A 230 g electronic pipette hangs on its charging stand by the cover over its battery, which is also wiped with 70% ethanol. In mm, with x running up from the edge of the shell's 1.8 thick back wall, y from the cover's middle and depth inward from the back face, the stand offers a peg 8 across and 1.5 long at x 7 and a magnet at x 20 that grips a 14.5×14.5×0.46 steel plate with corners of radius 2; the shell's rim lies at depth 5.75 on an outline 35 long and 30 wide, with bosses at x 30, y ±10.2 for 1.8 thread-forming screws, whose heads are 3.4 across and 1.5 high. Behind the cover a 23×21 battery pack, 10.5 thick with half-round long sides, x 3.3 to 26.3, lies at depth 1.8 and is pushed outward by two contact pins with 1.6 N; 5,000 covers a year are needed, and the user must be able to change the pack.

The peg sets the wall. At 1.8 mm thick, the cover keeps the 1.5 mm peg 0.3 mm away from the pack behind it. The hole narrows from 9 mm at the face to 8.3 mm, so it leads the 8 mm peg in and then locates it. But it goes right through, and its inner end reaches 0.4 mm past the pack's lower end, so if it were left open, ethanol from a wipe could run into the battery bay. A 12×12 mm polyester film, 0.1 mm thick with its adhesive, therefore closes it from inside, from x 2 to 14. The film is stuck into a recess 0.1 mm deep, so it lies flush under the pack and 0.2 mm clear of the peg. The recess also places it, as it overlaps the hole's lower edge by only 0.9 mm before the tongue is in the way.

I mould the cover in PC-ABS. The loads are small: 0.23 kg × 9.8 = 2.3 N of weight on the peg, and 1.6 N from the pins, which the inside face takes directly from the pack.

The steel plate is glued into a pocket 0.56 mm deep in the outer face. It lies close to the magnet there, just below the surface, and at least 1.1 mm of plastic remains behind it, where the film's recess overlaps the pocket.

At the lower edge a tongue 8 mm wide hooks 1.3 mm under the shell's wall, so two screws at the top are enough. Their heads sink into 4 mm counterbores with 1.8 mm of plastic left under them.

The model, in CadQuery:

```python
"""Battery cover. The brief's x 0 is at x 88.5 here, the cover's middle at y -2.5 and the back face at z -11.25, with depth along +z."""

import cadquery as cq

DRAFT, WALL = 1, 1.8
CLEAR_D = 2.0
NECK, FLAT, LENGTH, LEFT, RIGHT, FRONT = 11.25, 6, 123.5, 12.5, -17.5, 13.5
MID = (LEFT + RIGHT) / 2
GRIP_X, COVER_X, COVER_Z = 17, 88.5, -5.5
GRIP_PLAN = [(GRIP_X, -FLAT), (26, RIGHT), (118, RIGHT), (120.8, RIGHT + 1.5), (LENGTH, MID - 8),
             (LENGTH, MID + 8), (120.8, LEFT - 1.5), (118, LEFT), (26, LEFT), (GRIP_X, FLAT)]
COVER_SCREWS = [(118.5, MID + 10.2, -7.3), (118.5, MID - 10.2, -7.3)]
KEEPER_X, KEEPER, KEEPER_T, PEG_HOLE_X, PEG_HOLE_D = 108.5, 14.5, 0.46, 95.5, 9
FILM_X, FILM, FILM_T = 96.5, 12, 0.1  # polyester film that closes the peg hole from inside


def block(x0, x1, y0, y1, z0, z1):
    return cq.Workplane("XY", origin=(x0, y0, z0)).box(x1 - x0, y1 - y0, z1 - z0, centered=False)


def peg(at, d, z0, z1, draft=0.75):
    return cq.Workplane("XY", origin=(at[0], at[1], z0)).circle(d / 2).extrude(z1 - z0, taper=draft)


def handle_body(wall=0):
    """The back of the handle's level end, or with wall the room in it."""
    a, b = LEFT + 1, RIGHT - 1
    section = (
        cq.Workplane("YZ", origin=(79, 0, 0))
        .polyline([(a, -5.8), (a, FRONT), (b, FRONT), (b, -5), (-11, -NECK), (FLAT, -NECK)])
        .close()
    )
    plan = cq.Workplane("XY").polyline(GRIP_PLAN).close()
    if wall:
        section = section.offset2D(-wall, "intersection")
        plan = plan.offset2D(-wall, "intersection")
    half = plan.extrude(15, taper=DRAFT).mirror("XY")
    return section.extrude(LENGTH + 1 - 79).intersect(half)


# the room, rounded where its sides meet the back
room = (
    handle_body(WALL)
    .edges()
    .filter(lambda e: e.BoundingBox().zmax < -3
            and (e.Center().x > 115 or abs(e.Center().y - MID) > 12))
    .fillet(WALL / 2)
)

cover = (
    handle_body()
    .intersect(block(COVER_X + 0.15, LENGTH + 1, RIGHT - 1, LEFT + 1, -NECK - 1, COVER_Z - 0.02))
    .cut(room)
    .union(block(COVER_X + 0.15, COVER_X + 1.7, MID - 4, MID + 4, WALL - NECK - 0.2, WALL - NECK + 1.2))  # its tongue hooks under the shell
    .union(block(COVER_X - 1.3, COVER_X + 1, MID - 4, MID + 4, WALL - NECK + 0.1, WALL - NECK + 1.2))
)

for at in COVER_SCREWS:
    cover = cover.union(peg(at, 6.4, -NECK, COVER_Z - 0.02).intersect(handle_body(0.9)))
    cover = cover.cut(peg(at, CLEAR_D, -NECK, 0, 0))
for at in COVER_SCREWS:
    cover = cover.cut(peg(at, 4, -NECK, at[2]))

cover = cover.cut(peg((PEG_HOLE_X, MID), PEG_HOLE_D, -NECK, WALL - NECK, 12))

# the film's recess in the inside face, 0.1 larger on each side
half = FILM / 2 + 0.1
cover = cover.cut(block(FILM_X - half, FILM_X + half, MID - half, MID + half, WALL - NECK - FILM_T, WALL - NECK + 1))

keeper = cq.Sketch().rect(KEEPER + 0.3, KEEPER + 0.3).vertices().fillet(2.1)
cover = cover.cut(
    cq.Workplane("XY", origin=(KEEPER_X, MID, -NECK)).placeSketch(keeper).extrude(KEEPER_T + 0.1, taper=DRAFT)
)
cover = cover.cut(
    cq.Workplane("XY", origin=(119.3, MID, -NECK)).rect(5.4, 7.5).extrude(0.25, taper=DRAFT)
)

result = cover
```
